A stepper motor drives a belt pulley through a coupling. This part carries the motor's mounting plate from the end of the pulley housing. Its motor weighs 1.56 kg, centred 140 mm from the belt's middle, and holds 3.5 N·m.

Datum: x = 0 on the housing's outer face, y = 0 at the belt's middle, z = 0 at the shaft's height. The shaft lies at x = -26.
- Housing: 74 x 44, with four M4 screws at y ±31, z ±16. Two 6 mm bushes centre the part at (-31, -16) and (31, 16).
- Motor plate: against a face at y = -72, with M5 screws at x 9.5, z ±12 and 3 mm dowels at x 13.5, z ±18.5.
- Support wedge: against z = -22, with an M5 screw at x 8.5, y 0. Its lip stands at x = 17.6.
- The shafts must meet within 0.15 mm without adjustment.
- 900 a year, indoors.

The shafts have to line up without shimming, so the locating holes decide the process: the bracket is milled from 6061 plate, and its bush and dowel holes are reamed.

It is a straight bar, 17 x 109 x 44 mm. The 17 mm leave 0.6 mm to the wedge's lip. Beyond the housing the inner side is cut back by 3 mm, which leaves an arm 14 mm thick. The M5 threads in its end still have 4 mm of metal on that side.

Strength isn't the limit. If the motor's whole weight bent the arm its thin way, the moment at the housing's edge would be 1.56 × 9.81 × 103 = 1,580 N·mm. Over 44 × 14² / 6 = 1,437 mm³ that is 1.1 MPa.

The bush seats are 4.5 mm deep, on the same axes as two of the M4 holes, so locating and clamping share a place. All four screw heads sit in 4.5 mm deep counterbores.

The part in build123d (millimetres):

```python
"""Motor bracket. Two bushes centre it on the drive housing and two dowels centre the motor's plate on it: the shafts meet within 0.15."""

from typing import NamedTuple
from build123d import *

PITCH = {3: 0.5, 4: 0.7, 5: 0.8, 6: 1.0, 8: 1.25}
CLEAR = {3: 3.4, 4: 4.5, 5: 5.5, 6: 6.6, 8: 9.0}
COUNTERBORE = {4: 8.0, 5: 9.5, 6: 10.5}
DRILL_POINT = 0.3  # length over diameter, at 118 degrees
SMALL_DOWEL = (3, 10)
DOWEL_OUT, DOWEL_ROOM, DOWEL_LEAD = 4, 0.5, 0.3  # stands out of its seat; room under it; lead-in
END_L = 52
END_W = 74
END_H = 44
TIE_Y = 31
TIE_Z = 16
BUSH_D = 6
TIES = [(y, z) for y in (-TIE_Y, TIE_Y) for z in (-TIE_Z, TIE_Z)]
BUSHED = [(-TIE_Y, -TIE_Z), (TIE_Y, TIE_Z)]
BRACKET_T, BRACKET_OUT, BRACKET_RELIEF, BRACKET_SCREW_Z, BRACKET_SCREW_X = 17, 72, 3, 12, 35.5
BRACKET_EDGE = 1
BRACKET_DOWELS = [(39.5, -18.5), (39.5, 18.5)]  # from the motor's axis
SIDES = (-1, 1)
UP = (0, 0, 1)
ON_BASE = (Align.CENTER, Align.CENTER, Align.MIN)
CORNER = (Align.MIN, Align.MIN, Align.MIN)


class Bore(NamedTuple):
    """A hole from its mouth inward: plain, tapped (d is the thread), counterbored, countersunk, or reamed as deep as fit."""

    at: tuple
    way: tuple
    d: float
    depth: float
    thread: float = 0
    seat: tuple = ()
    sink: float = 0
    fit: float = 0

    @property
    def drill(self):
        return round(self.d - PITCH[self.d], 2) if self.thread else self.d

    @property
    def blind(self):
        return 0 < self.thread + self.fit < self.depth


def bore(holes):
    for hole in holes:
        with Locations(Plane(hole.at, z_dir=hole.way)):
            Cylinder(hole.drill / 2, hole.depth, align=ON_BASE, mode=Mode.SUBTRACT)
            if hole.thread:
                Cylinder(hole.d / 2, hole.thread, align=ON_BASE, mode=Mode.SUBTRACT)
            if hole.seat:
                Cylinder(hole.seat[0] / 2, hole.seat[1], align=ON_BASE, mode=Mode.SUBTRACT)
            if hole.sink:
                Cone(hole.sink / 2, 0, hole.sink / 2, align=ON_BASE, mode=Mode.SUBTRACT)
            if hole.fit and hole.blind:
                with Locations((0, 0, hole.depth)):
                    Cone(hole.d / 2, 0, DRILL_POINT * hole.d, align=ON_BASE, mode=Mode.SUBTRACT)


def dowel_hole(at, way, d, deep, blind=True):
    """Reamed H7, with a lead-in, for a dowel that goes in so deep."""
    fit = deep + DOWEL_ROOM * blind
    return Bore(at, way, d, fit + 0.5 * blind, sink=d + 2 * DOWEL_LEAD, fit=fit)


BRACKET_BORES = [*[Bore((BRACKET_T, y, z), (-1, 0, 0), CLEAR[4], BRACKET_T, seat=(COUNTERBORE[4], 4.5)) for y, z in TIES],
                 *[Bore((BRACKET_SCREW_X - END_L / 2, -BRACKET_OUT, side * BRACKET_SCREW_Z), (0, 1, 0), 5, 17, thread=14)
                   for side in SIDES],
                 Bore((BRACKET_T / 2, 0, -END_H / 2), UP, 5, 15, thread=12),
                 *[dowel_hole((0, y, z), (1, 0, 0), BUSH_D, DOWEL_OUT) for y, z in BUSHED],
                 *[dowel_hole((x - END_L / 2, -BRACKET_OUT, z), (0, 1, 0), SMALL_DOWEL[0], SMALL_DOWEL[1] - DOWEL_OUT)
                   for x, z in BRACKET_DOWELS]]

with BuildPart() as bracket:
    with Locations((0, -BRACKET_OUT, -END_H / 2)):
        Box(BRACKET_T, BRACKET_OUT + END_W / 2, END_H, align=CORNER)
        Box(BRACKET_RELIEF, BRACKET_OUT - END_W / 2, END_H, align=CORNER, mode=Mode.SUBTRACT)
    chamfer(bracket.edges().filter_by(Axis.Y).group_by(Axis.X)[-1], BRACKET_EDGE)
    bore(BRACKET_BORES)

result = bracket.part
```
